A hard plate sits inside the thumb of our rehabilitation glove, just where the sleeve that holds the thumb begins. Something has to keep it off the skin.

Measure from the plate's centre. The plate is 16.4 mm across the thumb and 6.4 mm along it, with round ends, and stands 0.7 mm proud of the cloth on the skin side. The sleeve is sewn to the cloth along both sides of the thumb. At this spot its two seams are 27.5 mm apart, and the part may use them. The cloth is 33 mm wide here, and the seams take in its edges. The next plate along is 19 mm away.

The joint's drive presses the plate toward the thumb with about 5 N, and the sleeve tries to lift away from the cloth as it does. Expect sweat and daily flexing. 30,000 a year.

Five newtons on the bare plate's 96 mm² would press at about 0.05 N/mm², with a hard edge all round. A 2 mm pad of jersey-faced foam takes up the 0.7 mm step and spreads the load. Foam this soft spreads it by no more than about its own thickness, 2 mm all round the plate. Over those 189 mm² the mean falls to about 0.026 N/mm², half that of the bare plate.

Both ends are caught in the sleeve's seams. A pad 27.5 mm wide, exactly the distance between the seams, would leave the stitches nothing to hold. So it is 33 mm wide, the full width of the cloth, which puts 2.75 mm of each end into its seam. The pad then ties the two seams together where the sleeve lifts, and cannot creep off the plate.

Along the thumb it is 12 mm, which covers the plate by 2.8 mm at each side and stays well clear of the next plate. The outline is a plain rectangle with 1 mm corners, die-cut from sheet, because the ends have to lie straight in the seams.

The model, in build123d:

```python
"""Thumb lining."""

import math
from collections import namedtuple
from build123d import *

BAND_HEIGHT = 11.5
STUD_D, STUD_PITCH, PILOT_D, PILOT_L, CLOTH_PINCH = 3, 11.6, 1.8, 0.8, 0.5
PLATE_T = 1.2
CLOTH_T = 2
HOOK_T = 1
LINK_L = 19.2
THUMB_W = 33  # the thumb's cloth, edge to edge; the sleeve's two seams are 27.5 apart on it
LINING_T = 2
LINING_L = 12
PATCH_W = 14
PATCH_L = 25
BRACKET_PITCH, INLET_PITCH = 21.5, 19
FINGER_CURL, SHORT_CURL, KNUCKLE_CURL, BALL_CURL = 16, 12, 4, 18
RING_ARCH, LITTLE_ARCH = (14, 6, 7.5), (8, 4, 4.5)  # roll, fan, set-back


def beside(neighbour, roll, fan, back):
    half = Pos(-INLET_PITCH / 2, 0, 0) * Rot(0, 0, fan / 2)
    return neighbour * Pos(0, -back, 0) * half * Rot(0, -roll, 0) * half


MIDDLE = Pos(1, 0, 0)
INDEX = Pos(22.5, -9.3, 0) * Rot(0, 0, -3)
RING = beside(MIDDLE, *RING_ARCH)
LITTLE = beside(RING, *LITTLE_ARCH)
THUMB = Pos(35.5, -37, -19.7) * Rot(0, 0, -18.5) * Rot(0, 67, 0) * Rot(0, 0, -15)
FINGER_BENDS = {"knuckle 1": 35, "knuckle 2": 35, "middle joint 1": 40, "middle joint 2": 40, "tip joint": 45}
LITTLE_BENDS = {"knuckle 1": 45, "knuckle 2": 50, "middle joint": 50, "tip joint": 50}  # its short bones share the same 195 degrees among four
THUMB_BENDS = {"base joint": 45, "tip joint 1": 30, "tip joint 2": 30}


def at(place, *point):
    return (place * Pos(*point)).position


def way(place, *direction):
    return at(place, *direction) - place.position


Digit = namedtuple("Digit", "stations curls bends")


def span(curl):
    """The cloth from one bracket to the next, which is shorter on the inside of a bend."""
    return LINK_L if curl >= SHORT_CURL else BRACKET_PITCH - BAND_HEIGHT * math.radians(curl)


def half_link(curl):
    """From a bracket to the cloth's fold line before the next one."""
    return Pos(0, span(curl) / 2, 0) * Rot(-curl / 2, 0, 0)


def link(curl):
    return half_link(curl) * Rot(-curl / 2, 0, 0) * Pos(0, span(curl) / 2, 0)


def chain(curls, root=Location()):
    """The brackets' places on the cloth, from the resting curl of each section."""
    stations = [root]
    for curl in curls:
        stations.append(stations[-1] * link(curl))
    return stations


def digit(root, curls, bends):
    """The last sections serve the joints."""
    return Digit(chain(curls, root), curls, bends)


LONG_CURLS = [0] * 3 + [FINGER_CURL] * 4
LITTLE_CURLS = [0, 0, KNUCKLE_CURL] + [FINGER_CURL] * 3
THUMB_CURLS = [0, BALL_CURL, 0, 0] + [SHORT_CURL] * 2
DIGITS = {
    "thumb": digit(THUMB, THUMB_CURLS, THUMB_BENDS),
    "index": digit(INDEX, LONG_CURLS, FINGER_BENDS),
    "middle": digit(MIDDLE, LONG_CURLS, FINGER_BENDS),
    "ring": digit(RING, LONG_CURLS, FINGER_BENDS),
    "little": digit(LITTLE, LITTLE_CURLS, LITTLE_BENDS),
}
Fold = namedtuple("Fold", "parent line angle radius allowance")


def outline(corners):
    """A polygon; a corner's third number rounds it."""
    with BuildSketch() as sketch:
        Polygon(*[c[:2] for c in corners], align=None)
        for x, y, radius in (c for c in corners if len(c) == 3):
            fillet(sketch.vertices().sort_by_distance((x, y, 0))[0], radius)
    return sketch.sketch


class Cloth:
    """A flat pattern, outer face at z = 0, and the round folds in which it lies. Facet k follows fold k."""

    def __init__(self, thickness=CLOTH_T, base=Location(), corners=(), studs=()):
        self.thickness, self.facets, self.folds = thickness, [base], [None]
        self.corners, self.holes, self.flaps = list(corners), [], ()
        for y in studs:
            self.punch(0, Pos(0, y, 0))

    def fold(self, parent, onto, radius, near=(0, 0, 0)):
        """Folds the facet's flap at near over until it lies in the plane of onto, and returns the new facet."""
        plane = Plane(self.facets[parent].inverse() * onto)
        normal, lean = plane.z_dir, math.hypot(plane.z_dir.X, plane.z_dir.Y)
        turn = math.atan2(lean, normal.Z)
        start = normal.dot(plane.origin) / lean - (radius + self.thickness) * math.tan(turn / 2)
        line = Rot(0, 0, math.degrees(math.atan2(normal.Y, normal.X))) * Pos(start, 0, 0)
        line *= Pos(0, at((self.facets[parent] * line).inverse(), *near).Y, 0)
        self.folds.append(Fold(parent, line, math.degrees(turn), radius, turn * (radius + self.thickness / 2)))
        self.facets.append(self.through(self.folds[-1], 1))
        return len(self.facets) - 1

    def through(self, fold, part):
        centre = -fold.radius - self.thickness
        roll = Pos(0, 0, centre) * Rot(0, fold.angle * part, 0) * Pos(-fold.allowance * part, 0, -centre)
        return self.facets[fold.parent] * fold.line * roll * fold.line.inverse()

    def flat(self, facet, place, x, y):
        point = at(self.facets[facet].inverse() * place, x, y, 0)
        return point.X, point.Y

    def across(self, facet, y, place=Location()):
        """Where the start and the end of the fold before this facet reach y."""
        fold, points = self.folds[facet], []
        for part in (0, 1):
            line = fold.line * Pos(fold.allowance * part, 0, 0)
            seen = place.inverse() * self.through(fold, part) * line
            point = at(line, 0, (y - seen.position.Y) / way(seen, 0, 1, 0).Y, 0)
            points.append((point.X, point.Y))
        return points

    def punch(self, facet, station):
        self.holes += [self.flat(facet, station, x, 0) for x in (-STUD_PITCH / 2, STUD_PITCH / 2)]

    def solid(self):
        reach = 400
        beyond = lambda line: line * Pos(reach / 2, 0, 0) * Face.make_rect(reach, 2 * reach)
        with BuildSketch() as pattern:
            add(outline(self.corners))
            if self.holes:
                with Locations(*self.holes):
                    Circle(STUD_D / 2, mode=Mode.SUBTRACT)
        left = {0: pattern.face()}
        with BuildPart() as cloth:
            for k, facet in enumerate(self.facets):
                face = left[k]
                for child, fold in enumerate(self.folds):
                    if fold and fold.parent == k:
                        flap = min(ShapeList([face & beyond(fold.line)]).faces(), key=lambda f: f.distance_to(fold.line.position))
                        loft([self.rib(flap, fold, n / 8) for n in range(9)])
                        left[child] = (flap & beyond(fold.line * Pos(fold.allowance, 0, 0))).face()
                        face = (face - flap).face()
                extrude(facet * face, self.thickness, dir=way(facet, 0, 0, -1))
        return cloth.part

    def rib(self, face, fold, part):
        line = fold.line * Pos(fold.allowance * part, 0, 0)
        cut = face & Edge.make_line(at(line, 0, -400, 0), at(line, 0, 400, 0))
        ys = [at(line.inverse(), *v).Y for v in cut.vertices()]
        corners = [(0, min(ys), 0), (0, max(ys), 0), (0, max(ys), -self.thickness), (0, min(ys), -self.thickness)]
        return Face(Wire.make_polygon([at(self.through(fold, part) * line, *c) for c in corners]))


def seen(frame, place, x, y):
    return tuple(at(frame.inverse() * place, x, y, 0))[:2]


def patch_cloth(thickness=HOOK_T, w=PATCH_W, l=PATCH_L, corner=1):
    return Cloth(thickness, corners=[(x * w / 2, y * l / 2, corner) for x, y in ((-1, -1), (1, -1), (1, 1), (-1, 1))])


def sleeve_lining_cloth(width):
    """Pads the plate at a sleeve's mouth. It is as wide as the cloth, so its ends are caught in the sleeve's two seams, and stay them where the lift is greatest."""
    return patch_cloth(LINING_T, width, LINING_L)


def turned(points):
    """A round body about z, from its (radius, z) outline."""
    with BuildPart() as body:
        with BuildSketch(Plane.XZ):
            Polygon(*points, align=None)
        revolve(axis=Axis.Z)
    return body.part


PLATE_Z = CLOTH_PINCH - CLOTH_T - PLATE_T


def studs():
    """The plate is welded to the shoulders and pinches the cloth; the pilots locate it, and end 0.4 inside it."""
    shoulder = PLATE_Z + PLATE_T
    end = shoulder - PILOT_L
    with BuildPart() as pair:
        with GridLocations(STUD_PITCH, 0, 2, 1):
            add(turned([(0, 1), (STUD_D / 2, 1), (STUD_D / 2, shoulder), (PILOT_D / 2, shoulder), (PILOT_D / 2, end + 0.3), (PILOT_D / 2 - 0.2, end), (0, end)]))
    return pair.part


station = lambda name, k: DIGITS[name].stations[k]

result = sleeve_lining_cloth(THUMB_W).solid()
```
